Three dark inlays per wheel, to contrast with its white cover and show bystanders that it is turning. That is 360 a year.

The cover is 2.5 thick. Its back is a cone that rises from 6 above the wheel's middle plane at radius 66 to 27 at radius 144, then steps up to a flat edge at 32.5 from radius 150 to 164. Each inlay is held from behind by two 2.9 x 8 tapping screws, square to the cone. They meet the cover's back 112 from the wheel's axis, measured along the inlay's middle line, and 24 mm to either side of that line: radius 114.5, 12 degrees either side. The tyre's side stands 40 above the middle plane and should touch a wall or pallet first. There is no load beyond scuffs and cleaning. Keep it light, and leave no gap to the cover.

The underside has to match a cone and a step, and the top is crowned. Printing from PA12 powder gives both without a mould, which 360 small pieces a year would hardly repay. They are painted black.

Seen from outside, each is a petal. Its outer edge is an arc at radius 156, 77 degrees wide, and it narrows through curved flanks to a short flat end at radius 80.

The crown peaks just under 37.5 above the wheel's middle plane, more than 2 below the tyre's side, so a wall meets rubber first.

The middle is hollow, with a rim of 3 along the flanks and up to 13 at the two ends, and a roof of 2, to save powder. Two 9 mm bosses stay solid for the screws. The screws enter 5.5 beyond the cover. Their 2.3 holes are 5.9 deep and leave about 1 mm closed above, so nothing shows from outside.

The model, in CadQuery:

```python
"""Wheel inset."""

import math
import cadquery as cq

SIDES = (1, -1)
RIM_HALF_W = 30
RIM_T = 2.5
FACE_R = 164
FACE_T = 2.5
FACE_FLAT_R = 62
FACE_LINE = [(0, RIM_T), (FACE_FLAT_R, RIM_T), (FACE_FLAT_R + 4, 6), (144, 27), (150, RIM_HALF_W + RIM_T), (FACE_R, RIM_HALF_W + RIM_T)]
INSET_TIP, INSET_WAIST, INSET_FLAT = (156, 38.5), (112, 31), (82, 14)  # radius, angle from the inset's middle
INSET_SCREWS = [(112, -24), (112, 24)]


def polar(radius, angle):
    return radius * math.cos(math.radians(angle)), radius * math.sin(math.radians(angle))


def outline(points, radii):
    """A closed polygon with a radius at each corner."""
    sketch = cq.Sketch().polygon([*points, points[0]])
    for point, radius in zip(points, radii):
        if radius:
            sketch = sketch.reset().vertices(cq.selectors.NearestToPointSelector((*point, 0))).fillet(radius)
    return sketch.reset()


def ring(section):
    """A section turned about the wheel's axis, with its seam away from the inset."""
    return (
        cq.Workplane("XZ")
        .placeSketch(section)
        .revolve(360, (0, 0, 0), (0, 1, 0))
        .rotate((0, 0, 0), (0, 0, 1), 180)
    )


DISH_SLOPE = math.atan2(FACE_LINE[3][1] - FACE_LINE[2][1], FACE_LINE[3][0] - FACE_LINE[2][0])


def dish_height(radius):
    return FACE_LINE[2][1] + (radius - FACE_LINE[2][0]) * math.tan(DISH_SLOPE)


def dish_place(x, y):
    """On the back of the wheel face, square to it."""
    turn = math.atan2(y, x)
    lean = math.sin(DISH_SLOPE)
    return cq.Plane(
        origin=(x, y, dish_height(math.hypot(x, y))),
        xDir=(-math.sin(turn), math.cos(turn), 0),
        normal=(-lean * math.cos(turn), -lean * math.sin(turn), math.cos(DISH_SLOPE)),
    )


INSET_FIXINGS = [dish_place(*p) for p in INSET_SCREWS]


def cut_holes(body, d, depth):
    for place in INSET_FIXINGS:
        body = body.cut(cq.Workplane(place).circle(d / 2).extrude(depth))
    return body


def inset_outline(inward=0):
    tip, waist, flat = ([polar(r, s * a) for s in SIDES] for r, a in (INSET_TIP, INSET_WAIST, INSET_FLAT))
    sketch = (
        cq.Sketch()
        .arc(tip[0], (INSET_TIP[0], 0), tip[1])
        .arc(tip[1], waist[1], flat[1])
        .segment(flat[1], flat[0])
        .arc(flat[0], waist[0], tip[0])
        .assemble()
        .reset()
        .vertices()
        .fillet(4)
        .reset()
    )
    if inward:
        sketch = sketch.wires().offset(-inward, mode="i").reset()
    return sketch


low, high = INSET_FLAT[0] - 10, INSET_TIP[0] + 4


def crown(drop):
    return [(low, 0), (high, 0), (high, 36.5 - drop), (148, 37.5 - drop), (100, 25 - drop), (low, 11 - drop)]


inset = ring(outline(crown(0), [0, 0, 0, 20, 40, 0])).intersect(
    cq.Workplane("XY").placeSketch(inset_outline()).extrude(50)
)

# hollow between the rim and the two bosses
hollow = (
    ring(outline(crown(2), [0, 0, 0, 18, 38, 0]))
    .intersect(cq.Workplane("XY").placeSketch(inset_outline(3)).extrude(50))
    .intersect(cq.Workplane("XY").box(143 - 92, 120, 50, centered=(False, True, False)).translate((92, 0, 0)))
)
inset = inset.cut(cut_holes(hollow, 9, 20))

# the wheel face, FACE_T thick over its back, and all the room behind it
face_section = (
    outline([(FACE_FLAT_R, -1), *FACE_LINE[1:], (FACE_R, -1)], [0, 0, 6, 6, 6, 0, 0])
    .wires()
    .offset(FACE_T)
    .reset()
    .clean()
)
inset = inset.cut(ring(face_section))
inset = cut_holes(inset, 2.3, 8.4)

result = inset
```
